A rubber bellows seals a mower's housing round its height-adjustable cutter motor. Its upper cuff has to be held watertight in a round tower of the housing. Heights are in mm from the tower's rim.

- Tower: bore Ø86, 3 wall; the bore takes the cuff for 6 below the rim
- Cuff: 2 thick, about Ø82.4 inside, with a lip 1.6 thick over the rim
- Four screw bosses on radius 52, at 45° to the axes, tops at +1.6, for 2.9 mm tapping screws
- The motor's Ø62 cup moves through the middle
- At the lowest setting its carrier comes down to +7; piece and screw heads stay below that
- IP56, grease and wet clippings
- Fitted from above by hand, 20,000 a year

Rubber seals only if it is squeezed evenly all round, so the piece is a closed ring with a spigot and not a set of clips. The spigot is 82.8 mm across. Between it and the 86 mm bore the 2 mm cuff has 1.6 mm, a squeeze of 20 %.

The spigot is 6 mm long from the flange, so it reaches 4.4 mm below the rim. Its tip narrows to 81.4 mm, so it enters the cuff freely and then spreads it without folding it.

A flange 2.5 mm thick covers the cuff's lip. Its four ears land on the bosses, so the bosses set the height and a worker can't crush the rubber. The top lies at +4.1 mm, which leaves room for low screw heads under the carrier.

PP with 30 % glass holds the flange flat between screws. The opening, 79 mm wide, passes the motor's cup easily. The shape needs no slide.

The model, in build123d:

```python
"""Bellows ring. Its spigot presses the bellows' upper cuff into the tower.
z = 0 is the floor under the mower; the tower's rim lies at z = 107."""

import math
from build123d import *

THIN = 2.5
DRAFT = 1.5
CLEAR_3 = 3.3
TOWER_R, TOWER_TOP, RING_SCREW_R = 43, 107, 52
CUFF_FIT = 1.6
CUFF_L = 6


def polar(r, degrees, x=0, y=0):
    return x + r * math.cos(math.radians(degrees)), y + r * math.sin(math.radians(degrees))


def lean(height, degrees=DRAFT):
    """What a drafted wall moves over its height."""
    return height * math.tan(math.radians(degrees))


def moved_in(points, inset):
    """The corners of an anticlockwise polygon, each with its two directions, after its sides have moved inward."""
    flat = [Vector(p[0], p[1]) for p in points]
    for before, here, after in zip(flat[-1:] + flat, flat, flat[1:] + flat[:1]):
        a, b = (here - before).normalized(), (after - here).normalized()
        yield here + Vector(-a.Y - b.Y, a.X + b.X) * (inset / (1 + a.dot(b))), a, b


def outline(points, z=0, inset=0):
    """A level sketch: an anticlockwise polygon of (x, y) or (x, y, corner radius), moved inward by inset."""
    corners = []
    for p, (at, a, b) in zip(points, moved_in(points, inset)):
        at, turn = at + Vector(0, 0, z), math.atan2(a.cross(b).Z, a.dot(b))
        r = max(p[2] - math.copysign(1, turn) * inset, 0.5) if len(p) > 2 and p[2] else 0
        reach = r * math.tan(abs(turn) / 2)
        corners.append((at - a * reach, at + (b - a).normalized() * (r / math.cos(turn / 2) - r), at + b * reach) if r else (at,))
    edges = []
    for corner, following in zip(corners, corners[1:] + corners[:1]):
        edges += [Edge.make_three_point_arc(*corner)] if len(corner) == 3 else []
        edges.append(Edge.make_line(corner[-1], following[0]))
    return Face(Wire(edges))


def oblong(x, y, length, width, r=0):
    return [(x + i * length / 2, y + j * width / 2, r) for i, j in ((-1, -1), (1, -1), (1, 1), (-1, 1))]


def stacked(points, *levels):
    """A solid through one outline at several (z, inset)."""
    return Solid.make_loft([outline(points, z, inset).outer_wire() for z, inset in levels], ruled=True)


def tapered(points, root, tip, draft=1, inset=0):
    """A drafted block that has its outline at the tip, and widens toward the root."""
    return stacked(points, (root, inset - lean(abs(tip - root), draft)), (tip, inset))


def profile(points, y=0):
    """An upright sketch through (x or radius, z)."""
    return Face(Wire.make_polygon([(x, y, z) for x, z in points]))


def around(r, count, start=0):
    return [polar(r, start + 360 * k / count) for k in range(count)]


RING_HOLES = around(RING_SCREW_R, 4, 45)

z, r = TOWER_TOP + CUFF_FIT, TOWER_R - CUFF_FIT
with BuildPart() as ring:
    revolve(profile([(r - 2, z + THIN), (r - 1.9, z - CUFF_L), (r - 0.7, z - CUFF_L), (r - 0.04, z - CUFF_L + 1.2), (r, z), (TOWER_R + 4.1, z), (TOWER_R + 4, z + THIN)]), Axis.Z)
    with PolarLocations(RING_SCREW_R, len(RING_HOLES), 45):
        add(tapered(oblong(-2, 0, 12, 9, 4), z, z + THIN, 2))
    with Locations([(x, y, z) for x, y in RING_HOLES]):
        Hole(CLEAR_3 / 2)

result = ring.part
```
